This lid closes a pool cleaner's battery pod at 3 m depth (0.03 MPa) and carries its pump motor; heights are from the pool floor, the rest from the shaft's axis. The cup's flange lies at 77, with a groove between radii 65 and 69.3, floor at 70.3, for a 130 by 3 mm ring, and 2.9 mm screws at radius 76, every 60 degrees from 30; bosses above, at 81, take 3.5 mm screws at radius 76.5, 55 degrees either side of X. The motor has a 13 mm pilot 4.5 mm high, a 3.175 mm shaft with two 10 by 4 mm seals, and a 2 mm aluminium plate on its face with its top at 88, three 2.9 mm screws at radius 32 (at X ±32 and at Y −32) and 5.6 mm screw heads, 2.4 mm high, at X ±12.5; 8 W must pass into the water flowing over the lid, under an impeller clip at 105.4, and 50,000 lids are needed a year.

PC keeps its stiffness beside a warm motor and is tough round screws, so the lid is moulded in it, 3 mm thick. As a clamped plate of 65 mm radius it would see 0.75 × 0.03 × 65² / 9 = 11 MPa at depth; six radial ribs on top lower that.

The underside is flat where the plate lies, so heat crosses only the 3 mm wall. Pockets clear the motor's screw heads, and three bosses hold the plate, with 2.5 mm pilots for 2.9 mm screws, since PC cracks round a tight thread.

A nose in the middle locates the motor's pilot and holds both seals in one bore. One mould core forms these seats and the rim, which keeps them in line. The nose ends at 102 mm, below the clip.

The rim reaches into the groove and squeezes the ring from 3 to 2.4 mm. Ten ears, 4 mm thick, take the cup's six screws and the four that hang the pod.

CAD program (CadQuery, mm):

```python
"""Pod lid."""

import math
import cadquery as cq

WALL = 2.5
DRAFT = 1
RIB_DRAFT = 0.6
BIG_CLEAR = 3.9
SMALL_CLEAR = 3.3
SMALL_PILOT_PC = 2.5
HANGER_AT, HANGER_ANGLES = 76.5, (55, 125, 235, 305)
POD_WALL = 3
FLANGE_Z = 77
FLANGE_R = 72
GROOVE_IN_R = 65
GROOVE_OUT_R = 69.3
GROOVE_Z = 70.3
CORD_SQUEEZED = 2.4
LID_Z, LID_SCREW_AT, LID_SCREWS = 91, 76, 6
LID_IN_Z = LID_Z - POD_WALL
EAR_Z, LID_EAR_W = FLANGE_Z + 4, 10
MOTOR_BOSS = 13
MOTOR_BOSS_H = 4.5
MOTOR_PITCH = 25
SEAL_D, SEAL_W = 10, 4  # seat of the shaft seals
PLATE_T, PLATE_SCREW_AT, PLATE_BOSS, PLATE_BOSS_Z = 2, 32, 8, 98.6
PLATE_SCREWS = [(-PLATE_SCREW_AT, 0), (PLATE_SCREW_AT, 0), (0, -PLATE_SCREW_AT)]
MOTOR_Z = LID_IN_Z - PLATE_T
HEAD_POCKET, HEAD_POCKET_H = 6.6, 2.8  # for the motor's screws
SEAL_Z = MOTOR_Z + MOTOR_BOSS_H + 0.2
NOSE_Z = SEAL_Z + 2 * SEAL_W + 3.3


def lean(height, angle=DRAFT):
    return height * math.tan(math.radians(angle))


def outline(*corners):
    """A polygon; a third number rounds that corner."""
    sketch = cq.Sketch().polygon([corner[:2] for corner in corners + corners[:1]])
    for u, v, *radius in corners:
        if radius:
            corner = cq.selectors.NearestToPointSelector((u, v, 0))
            sketch = sketch.reset().vertices(corner).fillet(radius[0])
    return sketch.reset()


def turned(*corners):
    """A profile of radii and heights, turned about Z."""
    return cq.Workplane("XZ").placeSketch(outline(*corners)).revolve(360, (0, 0, 0), (0, 1, 0))


def pin(d, start, end, angle=0, at=(0, 0)):
    """A round pin or boss, d across at start; a positive angle narrows it toward end."""
    height = end - start
    cone = cq.Solid.makeCone(d / 2, d / 2 - lean(height, angle), height, cq.Vector(*at, start))
    return cq.Workplane(obj=cone)


def pilot(d, mouth, end, at=(0, 0)):
    """The cored hole for a tapping screw."""
    return pin(d + 0.1, mouth, end, RIB_DRAFT, at)


def ear(at, d):
    plan = outline(
        (GROOVE_OUT_R + 1, -d / 2),
        (at + d / 2, -d / 2, d / 2 - 0.2),
        (at + d / 2, d / 2, d / 2 - 0.2),
        (GROOVE_OUT_R + 1, d / 2),
    )
    return cq.Workplane("XY", origin=(0, 0, FLANGE_Z)).placeSketch(plan).extrude(EAR_Z - FLANGE_Z, taper=DRAFT)


def around(shape, angle):
    return shape.rotate((0, 0, 0), (0, 0, 1), angle)


def make_pod_lid():
    rim_in, rim_out, low = GROOVE_IN_R + 0.4, GROOVE_OUT_R - 0.3, GROOVE_Z + CORD_SQUEEZED
    seals, pocket = SEAL_Z + 2 * SEAL_W, LID_IN_Z + HEAD_POCKET_H

    lid = turned(
        (0, LID_IN_Z),
        (rim_in - 0.3, LID_IN_Z, 2),
        (rim_in, low),
        (rim_out - 0.1, low),
        (rim_out, FLANGE_Z),
        (FLANGE_R, FLANGE_Z),
        (FLANGE_R - 0.1, EAR_Z),
        (rim_out - 0.5, EAR_Z, 0.8),
        (rim_out - 0.8, LID_Z, 5),
        (0, LID_Z),
    )

    screw_ear = ear(LID_SCREW_AT, LID_EAR_W).cut(pin(SMALL_CLEAR, FLANGE_Z, EAR_Z, -DRAFT, (LID_SCREW_AT, 0)))
    rib = (
        cq.Workplane("XY", origin=(0, 0, LID_Z))
        .center((7 + 60) / 2, 0)
        .rect(60 - 7, 2)
        .extrude(5, taper=DRAFT)
        .intersect(turned((0, LID_Z), (60, LID_Z), (60, LID_Z + 1), (45, LID_Z + 5), (0, LID_Z + 5)))
    )
    for i in range(LID_SCREWS):
        angle = 30 + i * 360 / LID_SCREWS
        lid = lid.union(around(screw_ear, angle)).union(around(rib, angle))

    hanger_ear = ear(HANGER_AT, LID_EAR_W).cut(pin(BIG_CLEAR, FLANGE_Z, EAR_Z, -DRAFT, (HANGER_AT, 0)))
    for angle in HANGER_ANGLES:
        lid = lid.union(around(hanger_ear, angle))

    lid = lid.union(pin(SEAL_D + 2 * POD_WALL, LID_Z, NOSE_Z, DRAFT))
    lid = lid.union(pin(MOTOR_BOSS + 2 * POD_WALL, LID_Z, SEAL_Z + WALL, DRAFT))
    for x in (-MOTOR_PITCH / 2, MOTOR_PITCH / 2):
        lid = lid.union(pin(HEAD_POCKET + 2 * WALL, LID_Z, pocket + WALL + 0.2, DRAFT, (x, 0)))
        lid = lid.cut(pin(HEAD_POCKET, LID_IN_Z, pocket, DRAFT, (x, 0)))

    # pilot of the motor, seat of the seals
    lid = lid.cut(
        turned(
            (0, LID_IN_Z),
            (MOTOR_BOSS / 2 + 0.5, LID_IN_Z),
            (MOTOR_BOSS / 2 + 0.05, LID_IN_Z + 0.5),
            (MOTOR_BOSS / 2 + 0.05, SEAL_Z),
            (SEAL_D / 2 + 0.3, SEAL_Z),
            (SEAL_D / 2, SEAL_Z + 0.8),
            (SEAL_D / 2, seals),
            (3.8, seals),
            (3.7, seals + 1),
            (2.3, seals + 1),
            (2.3, NOSE_Z),
            (0, NOSE_Z),
        )
    )

    for at in PLATE_SCREWS:
        lid = lid.union(pin(PLATE_BOSS, LID_Z, PLATE_BOSS_Z, DRAFT, at))
        lid = lid.cut(pilot(SMALL_PILOT_PC, LID_IN_Z, PLATE_BOSS_Z - WALL, at))
    return lid


result = make_pod_lid()
```
